A magnetic gripper holds sheet steel on two steel pole shoes with 46 N. Steel on steel slips too early, so a replaceable pad round the shoes has to add sideways grip. Datum: the plane of the shoes' working faces, z up into the gripper; mm.
- Carry at least 7 N of the side load itself, on clean, dry sheet.
- Push the sheet away with no more than 9 N once it lies on the shoes.
- Fit a nose 23 square with 1 mm chamfered corners, whose end face is at z 0.3.
- The nose has a groove in each of its two x sides, z 3.3 to 5.3 and 1.2 deep. Above it, a shoulder, 30 square, lies at z 6.8; a 0.5 chamfer round its edge leaves 29 square flat.
- Go on and off by hand, without tools.
- Stand shop dust and some oil.
- 1,000 a year, plus spares.

Grip without much push calls for a soft, tacky material that touches at small points. I choose nitrile rubber (NBR) of 30 Shore A, injection moulded.

The pad is an open frame, 29 square, that fills the height up to the shoulder. Its face is level with the shoes, and only 52 nubs stand out, by 0.2. The sheet flattens them before it meets the steel, so their push is limited by their height. I expect 6.5 N, which at a friction of 1.2 gives 7.8 N sideways. Both figures need a test, and oil will lower the grip. Most TPE this soft is styrenic and swells in mineral oil, so it misses the need to stand oil: if the pad grows by 3%, its face stands 0.2 proud of the shoes and the push doubles to about 13 N, 4 N too much. Nitrile rubber swells far less. I order a compound that grows by no more than 1% in length in mineral oil: that adds 0.07 to the 0.2 by which the pad is pressed, and keeps the push at about 8.8 N. It must not shrink either, since 1% less would leave 4.2 N of push and 5.1 N of grip. So it is softened with liquid nitrile rubber, which oil hardly washes out, and the supplier shows both limits on a soaked sample. The nubs' flat tips are 0.7 across.

Two lips, 1 deep, snap into the grooves. Their upper edges slope by 0.7, which leaves a ledge of 0.3 at the wall, and the nose's edge lands on it if the pad is pushed straight on. So hook one lip in first and pull the other side out by hand; the slope then leads it over the nose. The lips' lower faces are square and hold. The mould halves meet under the lips, so no slides are needed. The outer walls have 0.5° of draft.

CAD program (CadQuery, mm):

```python
"""Friction pad, of oil-resistant nitrile rubber, 30 Shore A. Origin under its middle, level with the tips of the nubs."""

import cadquery as cq

CORNER = 1
NOSE_H = 6.5
SHOE_PROUD = 0.3
NUB_H = 0.2
Z_NOSE = NUB_H + SHOE_PROUD
Z_SHOULDER = Z_NOSE + NOSE_H
NOSE = 23
GROOVE_FROM = 3
GROOVE_W = 2
PAD, PAD_CORNER, PAD_DRAFT = 29, 0.7, 0.5
LIP_DEPTH, LIP_PLAY, LIP_LEAD = 1, 0.05, 0.7
NUB_D, NUB_TOP = 1, 0.7
NUB_ROW, NUB_PITCH, NUB_COUNT = 13, 2.2, 11


def square(side, corner):
    return cq.Sketch().rect(side, side).vertices().chamfer(corner).reset()


lip_from, lip_to = Z_NOSE + GROOVE_FROM + LIP_PLAY, Z_NOSE + GROOVE_FROM + GROOVE_W - LIP_PLAY
wall, tip = NOSE / 2, NOSE / 2 - LIP_DEPTH

pad = (
    cq.Workplane("XY", origin=(0, 0, Z_SHOULDER))
    .placeSketch(square(PAD, PAD_CORNER))
    .extrude(NUB_H - Z_SHOULDER, taper=PAD_DRAFT)
    .cut(cq.Workplane("XY").placeSketch(square(NOSE, CORNER)).extrude(Z_SHOULDER))
)

# two lips with a lead-in snap into the nose's grooves
lip = (
    cq.Workplane("XZ")
    .polyline([(wall, lip_from), (wall, lip_to), (tip + LIP_LEAD, lip_to), (tip, lip_to - LIP_LEAD), (tip, lip_from)])
    .close()
    .extrude(NOSE / 2, both=True)
)
pad = pad.union(lip).union(lip.mirror("YZ"))

# nubs
row = [(NUB_ROW, (k - NUB_COUNT // 2) * NUB_PITCH) for k in range(NUB_COUNT)]
row += [(NUB_ROW, NUB_ROW), (NUB_ROW - NUB_D, NUB_ROW - NUB_D)]
spots = [spot for x, y in row for spot in ((x, y), (-y, x), (-x, -y), (y, -x))]
nub = cq.Solid.makeCone(NUB_TOP / 2, NUB_D / 2, NUB_H)
nubs = cq.Workplane("XY").pushPoints(spots).eachpoint(lambda loc: nub.moved(loc))

result = pad.union(nubs)
```
